- Job: keep stray welding current from passing between a robot arm's aluminium foot and the steel deck below it, and close the foot's open underside.
- Datum: the foot's axis and underside. The foot is Ø149, with a Ø108 cavity in the middle.
- Four M8 bolts stand on a Ø132 circle at 45°, 135°, 225° and 315°. They reach 10 mm below the foot and need 8 mm of thread in the deck.
- Each bolt wears an insulating sleeve, Ø8.9, that ends 1 mm below the foot.
- Two Ø8 insulating pins, at 90° and 270° on the same circle, locate foot to deck.
- Load: bolt clamping, and a tipping moment of 180 N m.
- Welding shop: dust, spatter, splashes.
- 400 a year.

The part must insulate, stay flat under bolts and shrug off spatter. Phenolic laminate does all three; a soft plastic would creep and let the bolts slacken. On the ring between Ø108 and Ø149, 180 N m adds only about 0.8 MPa.

The bolts set the thickness. They reach 10 mm below the foot and need 8 mm of thread, so 2 mm is the most I can use. It is also enough for the sleeves to end halfway through the plate, clear of the deck.

The disc is Ø159, 5 mm past the foot all round, and has no centre hole, so it closes the cavity. All six holes are Ø9. That fits the sleeves and leaves the Ø8 pins free: they locate the foot, not this plate. One drill makes every hole, and the outline is routed from sheet, with no tool to pay for.

The lip is there for the spatter. A disc flush with the foot, at Ø149, leaves only 2 mm between foot and deck, and the deck juts out below it, so a bead of spatter or a heap of metal dust can bridge the gap and let the current through. With the lip, the way over the disc's surface is 5 + 2 = 7 mm.

The part in CadQuery (millimetres):

```python
"""Insulator. Keeps the welding current out of the arm, and closes the foot. z = 0 is its face on the deck; the foot's underside is at z = 2."""

import cadquery as cq

CLEAR = {2: 2.4, 2.5: 2.9, 3: 3.4, 4: 4.5, 5: 5.5, 6: 6.6, 8: 9}


def circle_of(d, count, pcd, start):
    """A circle of screws: thread, number, pitch circle, angle of the first."""
    return dict(d=d, count=count, pcd=pcd, start=start)


INSULATOR_T, INSULATOR_LIP = 2, 5  # the lip keeps spatter and metal dust from bridging foot and deck
FOOT_D = 149
FOOT_BOLTS, FOOT_PINS = circle_of(8, 4, 132, 45), circle_of(8, 2, 132, 90)


def drill(body, circle):
    return (
        body.faces(">Z")
        .workplane(origin=(0, 0, 0))
        .polarArray(circle["pcd"] / 2, circle["start"], 360, circle["count"])
        .hole(CLEAR[circle["d"]])
    )


part = cq.Workplane("XY").circle(FOOT_D / 2 + INSULATOR_LIP).extrude(INSULATOR_T)
part = drill(part, FOOT_BOLTS)
part = drill(part, FOOT_PINS)

result = part
```
